The lander's second radio needs its antenna outside the edge of the metal deck, which ends 885 mm from the lander's axis. This part holds it there.

All distances are outward from the axis, along one straight line. A flat shelf runs underneath from 474 to 1,189 mm. Below the shelf are two M8 threads, at 540 and 700 mm, reached by screws from above. The antenna stands at 1,030 mm on a round foot of 60 mm diameter, with a single M6 thread in its underside. It weighs 0.7 kg and must survive 15 g. Its cable comes along the top.

We build two a year, and they face dust and nights of −105 °C.

The shelf lies under the whole length, so this is a flat strip and not a bracket. At 15 g the antenna pulls with only 0.7 × 15 × 9.81 = 103 N.

The width follows the antenna's foot: 70 mm leaves 5 mm round its 60 mm. Both ends are rounded about the outermost holes, which makes the strip 560 mm long and leaves no corners to catch the cable.

The antenna's screw comes from below. Its hole is countersunk on the underside, so the strip still lies flat, and 10 mm of thickness leaves plenty of metal over the M6 head. The two M8 holes are plain, for screws from above.

It is laser cut from 6061-T6 plate, drilled and painted.

The model, in OpenSCAD:

```openscad
// Antenna arm.

$fn = 96;

eps = 0.01;

CLEAR_6 = 6.6;
CLEAR_8 = 9;

PALLET_SCREWS = [540, 700];
PALLET_T = 10;
ARM_W = 70;
ANTENNA_AT = [1030, -205];

module plain(d, depth) {
    translate([0, 0, -eps])
        cylinder(d = d, h = depth + 2 * eps);
}

// A clearance hole for an ISO 10642 head.
module sunk(screw, d, depth) {
    sink = 2.24 * screw;
    plain(d, depth);
    translate([0, 0, -eps])
        cylinder(r1 = sink / 2 + eps, r2 = d / 2, h = (sink - d) / 2 + eps);
}

module arm() {
    difference() {
        linear_extrude(PALLET_T)
            hull()
                for (x = [PALLET_SCREWS[0], ANTENNA_AT[0]])
                    translate([x, 0])
                        circle(d = ARM_W);

        for (a = PALLET_SCREWS)
            translate([a, 0, 0])
                plain(CLEAR_8, PALLET_T);

        translate([ANTENNA_AT[0], 0, 0])
            sunk(6, CLEAR_6, PALLET_T);
    }
}

arm();
```
